The outlet of a basin tap needs a holder for a standard aerator insert, one that a caretaker can unscrew for descaling. From the spout's end face, 26 mm across, an M24 x 1 thread goes in 4.5 mm and a 23 mm hole ends at 6 mm on a flat floor with a 16 mm opening. A rubber ring, 22 x 15 x 2.5 mm, lies on that floor and should be squeezed to 2 mm. The insert has a collar 20 mm across and 4.5 mm high at its inlet end, then an 18 mm barrel; it is 13 mm tall in all and must be held against the flow. The holder is in plain sight and should not stand out beyond the spout's 26 mm. It meets descaler and water at 65 °C. Make 20,000 a year.

This is a short threaded tube, so it is turned from brass tube, which wastes little metal, then polished and chromed to match the spout.

Its M24 x 1 thread reaches 4 mm into the spout. That leaves 2 mm above the floor, the wanted squeeze on the rubber ring. The same ring also presses the insert's collar down on a ledge, so nothing else holds the insert.

The bore is 20.2 mm for the collar and 18.6 mm below the ledge for the barrel. The insert's end stays 3 mm inside the rim.

The thread's relief is 1 mm wide and stays outside the spout as a narrow, even gap. The wall there is 1.2 mm, as thin as anywhere in the part.

The visible ring is 24 mm across and 11 mm long, within the spout's outline. Two flats at its end, 22 mm apart and 2.7 mm high, let a spanner turn it without marking the polished round.

CAD program (OpenSCAD, mm):

```openscad
// Aerator housing, drawn upside down: z = 0 is the spout's end face, and z runs out of the spout with the jet.

$fn = 96;

AERATOR_THREAD = 24;
RELIEF_DEPTH = 0.7;
THREAD_LEAD = 0.7;
BREAK = 0.3;
RING_D = 24;
RING_H = 11;
RING_GAP = 1;
RING_AF = 22;
RING_FLATS = 2.7;
RING_TOP = -4;
RING_BORE = 20.2;
LEDGE_D = 18.6;
INSERT_COLLAR = 4.5;
RING_END = RING_GAP + RING_H;
LEDGE_Z = RING_TOP + INSERT_COLLAR;
eps = 0.01;

// Half section of a round piece, from [diameter, height] corners.
module section(outline) {
    polygon([for (p = outline) [p[0] / 2, p[1]]]);
}

// Outline of a male thread from its end up to its shoulder, with relief and chamfers.
function spigot(d, shoulder, end, relief) =
    let (root = d - 2 * RELIEF_DEPTH) [
        [d - 2 * THREAD_LEAD, end],
        [d, end + THREAD_LEAD],
        [d, shoulder - relief],
        [root, shoulder - relief],
        [root, shoulder]
    ];

module housing() {
    outside = concat(
        spigot(AERATOR_THREAD, RING_GAP, RING_TOP, RING_GAP),
        [[RING_D, RING_GAP], [RING_D, RING_END - BREAK], [RING_D - 2 * BREAK, RING_END]]
    );
    inside = [
        [LEDGE_D, RING_END], [LEDGE_D, LEDGE_Z],
        [RING_BORE, LEDGE_Z], [RING_BORE, RING_TOP]
    ];
    rotate_extrude() section(concat(outside, inside));
}

module flats() {
    for (side = [-1, 1])
        translate([side * (RING_AF + RING_D) / 2, 0, RING_END - RING_FLATS])
            translate([-RING_D / 2, -RING_D, 0])
                cube([RING_D, 2 * RING_D, RING_FLATS + eps]);
}

difference() {
    housing();
    flats();
}
```
